The waist of a small robot arm is driven by a toothed belt from a motor beside it. This is the pulley on the waist's input shaft, under the base's cap. Heights are measured downward from the cap's underside.

- Shaft: hollow, 40 mm outside, ending 17.5 mm down. It has two flats 0.5 mm deep, 90° apart, centred 5.5 mm down.
- Belt: 3GT profile, 3 mm pitch, 6 mm wide, centred 14 mm down. The motor's pulley has 30 teeth and rims on both sides. The shaft must turn at half the motor's speed.
- Screw heads under the cap start at radius 35 mm and stand 4 mm down.
- Torque up to 1.9 N m, reversing; 2,500 rpm.
- A worn belt must come off downward with the pulley in place.
- 1,500 needed a year.

Half speed from 30 teeth means 60 teeth, which gives a tip diameter of 56.5 mm. The belt pulls with 1.9 N m / 28.6 mm = 66 N, so aluminium is strong enough and keeps the inertia low. It is turned from 6061, and the grooves are milled to the 3GT profile.

There are no rims. The motor's pulley already guides the belt, and a plain pulley lets it slip off downward. The toothed face is 7 mm wide, half a millimetre more than the belt on each side.

Above the teeth a hub, 50 mm across and 9 mm long, takes two M3 set screws at 90°, one on each flat. Its 5 mm wall gives them enough thread, and it stays well inside the ring of screw heads. The whole pulley is 16 mm long. It ends flush with the shaft and stands 1.5 mm below the cap.

The model, in build123d:

```python
"""Pulley on the waist's (J1) input shaft.

Z = 0 is the top of the hub, 1.5 below the cap's underside, and Z points down in the arm.
"""

import math
from collections import namedtuple
from build123d import *

CENTRE = (0, 0)
LEAD = 0.4  # lead-in of seats and spigots
TIGHT = 0.01
PITCH = {3: 0.5, 4: 0.7, 5: 0.8, 6: 1, 8: 1.25}


def polar(r, angle, at=CENTRE):
    return at[0] + r * math.cos(math.radians(angle)), at[1] + r * math.sin(math.radians(angle))


def shifted(points, at, turn=0):
    """Points or outline nodes, turned about their origin and moved to at."""
    c, s = polar(1, turn)
    return [(at[0] + u * c - v * s, at[1] + u * s + v * c, *rest) for u, v, *rest in points]


Reducer = namedtuple("Reducer", "od ring ring_pcd ring_count ring_screw spline length spline_pcd spline_count spline_screw flex pilot shaft")
SIZE_25 = Reducer(110, 23, 102, 6, 5, 85, 34, 77, 8, 4, 64, 62.4, 40)
BELT_PITCH = 3
BELT_LAND = 0.38
GROOVE_DEPTH, GROOVE_R, CREST_R, CREST_SPAN = 1.14, 0.85, 0.25, 2.32  # the 3GT groove: a round root, sloping flanks and rounded crests
Stage = namedtuple("Stage", "motor driven teeth width")
STAGES = {"J1": Stage(30, 60, 120, 6), "J2": Stage(20, 40, 92, 6), "J3": Stage(20, 20, 85, 6),
          "J4": Stage(30, 40, 74, 4), "J5": Stage(18, 24, 100, 4), "J6": Stage(18, 24, 74, 4)}
Pulley = namedtuple("Pulley", "teeth bore hub hub_length screw face nose", defaults=(0,))
SET_SCREW_WAYS = ("+X", "+Y")
J1_PULLEY = Pulley(STAGES["J1"].driven, SIZE_25.shaft + 0.02, 50, 9, 4, 7)


def pitch_radius(teeth):
    return teeth * BELT_PITCH / (2 * math.pi)


Bearing = namedtuple("Bearing", "bore od width")
B6704 = Bearing(20, 27, 4)


def point(axis, level, at):
    return Vector({"X": (level, at[0], at[1]), "Y": (at[0], level, at[1]), "Z": (at[0], at[1], level)}[axis[-1]])


def sign(way):
    return -1 if way[0] == "-" else 1


def spot(way, level, at=CENTRE, turn=0):
    """A place whose z points along way, turned from u toward v."""
    return Location(Plane(point(way, level, at), point(way, 0, polar(1, turn)), point(way, sign(way), CENTRE)))


def box(u0, u1, v0, v1, r=0):
    (u0, u1), (v0, v1) = sorted((u0, u1)), sorted((v0, v1))
    return [(u0 + r, v0 + r, r), (u1 - r, v0 + r, r), (u1 - r, v1 - r, r), (u0 + r, v1 - r, r)]


def panel(du, dv, r=0, at=CENTRE):
    return shifted(box(-du / 2, du / 2, -dv / 2, dv / 2, r), at)


def arcs(nodes, grow=0):
    """Start, middle and end of the arc at each node, and its radius, with the outline grown all round."""
    normals = [math.degrees(math.atan2(b[1] - a[1], b[0] - a[0]) - math.acos((a[2] - b[2]) / math.dist(a[:2], b[:2])))
               for a, b in zip(nodes, nodes[1:] + nodes[:1])]
    found = []
    for (u, v, r), a, b in zip(nodes, normals[-1:] + normals[:-1], normals):
        sweep = (b - a) % 360 if r > 0 else -((a - b) % 360) if r < 0 else (b - a + 180) % 360 - 180
        if r * (r + grow) > 0:
            found.append((*(polar(r + grow, a + sweep * k / 2, (u, v)) for k in range(3)), r + grow))
        else:
            found.append((*[polar((r + grow) / math.cos(math.radians(sweep / 2)), a + sweep / 2, (u, v))] * 3, 0))
    return found


def wire(nodes, axis="Z", level=0, grow=0):
    if len(nodes) == 1:
        return Wire.make_circle(nodes[0][2] + grow, Plane(spot(axis[-1], level, nodes[0], 100)))
    edges, bends = [], arcs(nodes, grow)
    for (*three, r), following in zip(bends, bends[1:] + bends[:1]):
        if r:
            edges.append(Edge.make_three_point_arc(*(point(axis, level, p) for p in three)))
        edges.append(Edge.make_line(point(axis, level, three[2]), point(axis, level, following[0])))
    return Wire(edges)


def sketch(nodes, axis="Z", level=0, grow=0):
    return Face(wire(nodes, axis, level, grow))


def prism(nodes, axis, start, end, grow=0):
    return Solid.extrude(sketch(nodes, axis, start, grow), point(axis, end - start, CENTRE))


def spun(profile, place=Location()):
    """A body of revolution through points (r, z)."""
    return Solid.revolve(Face(Wire.make_polygon([(-0.6 * r, 0.8 * r, z) for r, z in profile])), 360, Axis.Z).moved(place)


Cut = namedtuple("Cut", "kind name way top floor shape d fit through", defaults=(None, 0, False, 0))


def tapped(name, way, top, depth, points, d):
    return Cut("tap", name, way, top, top - depth * sign(way), points, d)


def pilot_hole(cut):
    """Diameter and extra depth of the drill that goes before a tap or reamer."""
    return (round(cut.d - PITCH[cut.d] + 0.01, 1), 3 * PITCH[cut.d]) if cut.kind == "tap" else (round(cut.d - 0.2, 1), 1)


def removed(cut):
    """The bodies that a feature takes away."""
    depth, r, everything = abs(cut.top - cut.floor), cut.d / 2, panel(900, 900)
    if cut.kind in ("face", "pocket"):
        return [prism(cut.shape or everything, cut.way, cut.top, cut.floor)]
    if cut.kind == "boss" and cut.fit:
        r = cut.shape[0][2]
        return [spun([(r - LEAD, 0), (r, -LEAD), (r, -depth), (300, -depth), (300, 0)], spot(cut.way, cut.top, cut.shape[0]))]
    if cut.kind == "boss":
        return [prism(everything, cut.way, cut.top, cut.floor).cut(prism(cut.shape, cut.way, cut.top, cut.floor))]
    if cut.kind == "track":
        centre_line = Wire([Edge.make_three_point_arc(*(point(cut.way, cut.floor, at) for at in cut.shape))])
        return [Solid.extrude(Face(centre_line.offset_2d(r)), (0, 0, depth))]
    profile = [(r + LEAD, 0), (r, -LEAD), (r, -depth)] if cut.fit else [(r + depth * (cut.kind == "funnel"), 0), (r, -depth)]
    if cut.kind in ("tap", "ream"):
        d, more = pilot_hole(cut)
        profile += [(d / 2, -depth), (d / 2, -depth - more)]
    tip = profile[-1][0] * math.tan(math.radians(20)) * (cut.kind in ("tap", "ream", "drill"))
    return [spun([(0, 0), *profile, (0, profile[-1][1] - tip)], spot(cut.way, cut.top, at)) for at in cut.shape]


def machine(cuts):
    """Cuts the features from the part that is being built."""
    for cut in cuts:
        add(removed(cut), mode=Mode.SUBTRACT, clean=cut is cuts[-1])


Turned = namedtuple("Turned", "start outside inside grooves edge", defaults=((), (), 0.3))


def contour(shape, inside=False):
    """Points (r, z) along the outside or the bore, with the edges chamfered where the step is high enough."""
    steps, s, points, z = shape.inside if inside else shape.outside, -1 if inside else 1, [], shape.start
    for k, (d, end) in enumerate(steps):
        first, last = (n in (-1, len(steps)) or s * (d - steps[n][0]) > 2.5 * shape.edge for n in (k - 1, k + 1))
        points += [(d / 2 - s * shape.edge, z), (d / 2, z + shape.edge)] if first else [(d / 2, z)]
        points += [(d / 2, end - shape.edge), (d / 2 - s * shape.edge, end)] if last else [(d / 2, end)]
        z = end
    return points or [(0, shape.start), (0, shape.outside[-1][1])]


def turned(shape, cuts=()):
    with BuildPart() as piece:
        with BuildSketch(Plane.XZ):
            Polygon(*contour(shape), *reversed(contour(shape, inside=True)), align=None)
            for root, start, end in shape.grooves:
                with Locations((root / 2, start)):
                    Rectangle(root, end - start, align=Align.MIN, mode=Mode.SUBTRACT)
        revolve(axis=Axis.Z)
        machine(cuts)
    return piece.part


def tip_radius(teeth):
    return round(pitch_radius(teeth) - BELT_LAND, 2)


def toothed(teeth):
    """The outline of a 3GT pulley, with a groove on +X."""
    tip = tip_radius(teeth)
    crest = math.degrees(math.asin(CREST_SPAN / 2 / (tip - CREST_R)))
    groove = [(*polar(tip - CREST_R, -crest), CREST_R), (tip - GROOVE_DEPTH + GROOVE_R, 0, -GROOVE_R), (*polar(tip - CREST_R, crest), CREST_R)]
    return [node for k in range(teeth) for node in shifted(groove, CENTRE, 360 * k / teeth)]


def pulley_blank(p):
    end = p.hub_length + p.face
    bearing_seat = [(B6704.od - 2 * TIGHT, B6704.width - p.nose)] if p.nose else []
    return Turned(-p.nose, [(p.hub, p.hub_length), (2 * tip_radius(p.teeth), end)], [*bearing_seat, (p.bore, end)], edge=0.2)


def pulley_cuts(p):
    return [tapped("set screw", way, p.hub / 2, (p.hub - p.bore) / 2 + 1.5, [(0, p.screw)], 3) for way in SET_SCREW_WAYS]


def driven_pulley(p, *more):
    with BuildPart() as pulley:
        add(turned(pulley_blank(p), [*pulley_cuts(p), *more]))
        with BuildSketch(Plane.XY.offset(p.hub_length)):
            Circle(pitch_radius(p.teeth))
            add(sketch(toothed(p.teeth), grow=-0.005), mode=Mode.SUBTRACT)
        extrude(amount=p.face, mode=Mode.SUBTRACT)
    return pulley.part


result = driven_pulley(J1_PULLEY)
```
